- Outer drum of a conveyor drum motor: it carries a 180 mm belt by friction and must keep it centred without guides.
- Stands between the rims of two end housings, 195 mm apart and 80.5 mm across.
- Each housing has a 77.05 mm spigot, from 6.5 to at least 17.5 mm inside the shell's end, which must grip, and an O-ring of 2 mm cord on a 74.1 mm groove floor, 2 to 5 mm inside.
- A ring gear on one housing is 76.6 mm across and, with its screw heads, reaches 33.2 mm in.
- A standing frame inside is 74 mm across.
- Loads: 3,300 N from the belt; 12.9 Nm, or 37.5 Nm at a start.
- Hosed nightly with cleaning agents.
- Diameter up to 90 mm; 3,000 a year.

Nightly washing calls for stainless steel, and the shape is a tube, so the shell is turned from 304 tube. Each end is faced, bored and crowned in one chucking.

The outside rises from 80.5 mm, flush with the housings, to 81.5 mm. This crown centres the belt. The middle 65 mm is cylindrical, which also gives the chuck something to grip.

A 76 mm bore runs 1 mm clear of the frame and leaves a 2.75 mm wall. The 77 mm seats are 0.05 mm tight on the spigots. They run 34 mm deep, because the ring gear wouldn't enter the 76 mm bore. Both ends are alike, so the shell can't be fitted the wrong way round.

The O-ring has its own band of 77.3 mm, which squeezes the cord by 20%. The spigot passes through it without touching, so pressing can't score the sealing surface.

The model, in CadQuery:

```python
"""Shell."""

import cadquery as cq

FACE, SHELL_D, SHELL_END_D = 200, 81.5, 80.5
BAND = 65  # cylindrical middle of the crown
SHELL_BORE, SEAT_D, SEAT_DEPTH = 76, 77, 34
MOUTH_D, MOUTH_L = 77.3, 7  # the O-ring's band, wider than the press fit that passes it
RIM = 2.5
EDGE = 0.3
LEAD = 1
SHELL_L = FACE - 2 * RIM


def half_section(*points):
    """The half section of a round piece, from (diameter, z) corners."""
    return cq.Workplane("XZ").polyline([(d / 2, z) for d, z in points]).close()


SHELL_OUTSIDE = [(SHELL_END_D - 2 * EDGE, 0), (SHELL_END_D, EDGE), (SHELL_D, (SHELL_L - BAND) / 2)]
SHELL_INSIDE = [(MOUTH_D + LEAD, 0), (MOUTH_D, 2 * LEAD), (MOUTH_D, MOUTH_L), (SEAT_D, MOUTH_L + LEAD), (SEAT_D, SEAT_DEPTH), (SHELL_BORE, SEAT_DEPTH + LEAD)]

end = SHELL_INSIDE[::-1] + SHELL_OUTSIDE
shell = half_section(*end, *[(d, SHELL_L - z) for d, z in end[::-1]]).revolve(360, (0, 0), (0, 1))

result = shell
```
